Round the nose of an indoor delivery robot goes a soft band that meets chair legs, feet and kicks first and passes any touch to a ribbon switch behind it. The switch is 8 mm high and 1.8 mm thick and is stuck to the plastic skirt from 39.5 to 47.5 mm above the floor, ending 187 mm ahead of the drive axle on each side. At one end its lead goes in through an 11 mm hole in the skirt, centred 184 mm ahead of the axle, which the band has to cover. At the switch's height the skirt's nose has a 716 mm front radius and 84 mm corners; its top edge is at 67 mm, and that edge steps down to 44 mm between 123 and 98 mm ahead of the axle. A light strip above stands 1 mm ahead of the skirt and mustn't be hit first, the floor is mopped daily with detergent, and 1,000 robots a year need one each.

A touch has to reach the switch and not die in the skirt. So the band is thickest at 41 mm height, in line with the switch, and hollow behind. The recess is 2.5 mm taller than the switch above and below, which leaves the crown bearing on the switch alone. It also runs 8 mm past the switch's ends, to make room for the lead at its hole.

At the front the crown stands 4.6 mm ahead of the skirt and 3.6 mm ahead of the light strip, so it meets a flat obstacle first. Above and below, the band thins to about 3 mm at the front, and it is glued to the skirt there. The corners take the knocks from table feet and get pads that stand 2 mm prouder. Behind the switch's ends the band runs on along each side, to 98 mm ahead of the axle. It softens a knock there, but a touch on those last 89 mm dies in the skirt and isn't felt. So the band as drawn misses the need that any touch reaches the switch. A longer switch must go in, and its ends, the recess, the lead's hole and the pads must all move 72 mm further back, which is as far as the skirt's step lets them. The band must then end with the pads, 104 mm ahead of the axle. Its last 11 mm on each side, which close the recess, still won't feel a touch.

EPDM stands water and detergent. The section changes along its length and has a closed recess, so an extruded strip won't do; I press it in a mould whose core forms the seat and the hollow.

The model, in CadQuery:

```python
"""Bumper. One rubber band round the nose, with a raised pad on each corner. Its crown is hollow and bears on the ribbon switch alone."""

import math
import cadquery as cq

SIDES = (-1, 1)
SEAM = 0.3
FAR = 300  # beyond the robot in plan
LEAN = 0.046  # inward, for each millimetre of height
HALF_WIDTH, WAIST_Y, SIDE_R = 241, -20, 900
FRONT_Y, FRONT_R, CORNER_R = -268, 720, 88
SKIRT_Z, SKIRT_SIDE_Z, SKIRT_FRONT_Z = 28, 44, 67
SKIRT_STEP = ((-123, SKIRT_FRONT_Z, 14), (-98, SKIRT_SIDE_Z, 14))  # y, z and corner radius
BUMPER, BUMPER_AHEAD = ((35, 1.2), (41, 2.8), (SKIRT_FRONT_Z, 1)), 1.8  # height and thickness of the rubber band, whose crown is the robot's foremost part
PAD_TOP, PAD_X, PAD_Y, PAD_T = 52, 110, -176, 2
RIBBON_Z, RIBBON_T, RIBBON_END_Y, RIBBON_RELIEF = (39.5, 47.5), 1.8, -187, 2.5  # the pressure switch under the crown


def plan(z, inset=0.0):
    """The skin's outline at a height: front arc, corners and side arcs, closed straight across the waist."""
    inset += LEAN * z
    nose, flank = cq.Vector(0, FRONT_Y + FRONT_R), cq.Vector(HALF_WIDTH - SIDE_R, WAIST_Y)
    a, b, d = FRONT_R - CORNER_R, SIDE_R - CORNER_R, (flank - nose).Length
    angle = math.atan2(flank.y - nose.y, flank.x - nose.x) + math.acos((a * a + d * d - b * b) / (2 * a * d))
    corner = nose + cq.Vector(math.cos(angle), math.sin(angle)) * a
    first, second, side = (corner - nose).normalized(), (corner - flank).normalized(), cq.Vector(1, 0)
    spots = [
        nose + first * (FRONT_R - inset),
        corner + (first + second).normalized() * (CORNER_R - inset),
        corner + second * (CORNER_R - inset),
        flank + (second + side).normalized() * (SIDE_R - inset),
        flank + side * (SIDE_R - inset),
    ]
    right = [(p.x, p.y) for p in spots]
    left = [(-p.x, p.y) for p in spots]
    return (
        cq.Workplane("XY", origin=(0, 0, z))
        .moveTo(*left[4])
        .threePointArc(left[3], left[2])
        .threePointArc(left[1], left[0])
        .threePointArc((0, FRONT_Y + inset), right[0])
        .threePointArc(right[1], right[2])
        .threePointArc(right[3], right[4])
        .close()
        .val()
    )


def skirt_wire(z, inset):
    """The skirt narrows downward from its top edge, for draft."""
    return plan(z, inset + (LEAN + 0.02) * (SKIRT_FRONT_Z - z))


def skirt_loft(*sections):
    """A body through the skirt's outlines, each given as (height, inset)."""
    return cq.Workplane(obj=cq.Solid.makeLoft([skirt_wire(z, inset) for z, inset in sections], True))


def ribbon_room(relief=0.0, past=0.0):
    """A strip that lies round the skirt's nose."""
    strip = skirt_loft(*((z + way * relief, -RIBBON_T) for z, way in zip(RIBBON_Z, SIDES)))
    front = cq.Workplane("XY").box(2 * FAR, FAR + RIBBON_END_Y + past, FAR, centered=(True, False, False))
    return strip.intersect(front.translate((0, -FAR, 0)))


def bumper_body(proud=0.0):
    return skirt_loft(*((z, -t - proud) for z, t in BUMPER)).translate((0, -BUMPER_AHEAD, 0))


def above_skirt(gap):
    """All that lies above the skirt's stepped top edge, and a gap below it."""
    (y1, z1, r1), (y2, z2, r2) = SKIRT_STEP
    shift = gap * math.tan(math.atan2(z1 - z2, y2 - y1) / 2)
    y1, z1, y2, z2 = y1 - shift, z1 - gap, y2 - shift, z2 - gap
    return (
        cq.Workplane("YZ")
        .polyline([(-FAR - 50, z1), (y1, z1), (y2, z2), (FAR + 50, z2), (FAR + 50, 400), (-FAR - 50, 400)])
        .close()
        .extrude(FAR, both=True)
        .edges(cq.selectors.NearestToPointSelector((0, y1, z1)))
        .fillet(r1 - gap)
        .edges(cq.selectors.NearestToPointSelector((0, y2, z2)))
        .fillet(r2 + gap)
    )


pad_room = (
    cq.Workplane("XY")
    .pushPoints([(side * (PAD_X + FAR) / 2, (PAD_Y - FAR) / 2) for side in SIDES])
    .rect(FAR - PAD_X, FAR + PAD_Y)
    .extrude(PAD_TOP)
)
behind = cq.Workplane("XY").box(2 * FAR, 2 * FAR, FAR, centered=(True, False, False)).translate((0, SKIRT_STEP[1][0], 0))

result = (
    bumper_body()
    .union(bumper_body(PAD_T).intersect(pad_room))
    .cut(skirt_loft((SKIRT_Z, 0), (140, 0)))
    .cut(above_skirt(SEAM))
    .cut(behind)
    .cut(ribbon_room(RIBBON_RELIEF, 8))
)
```
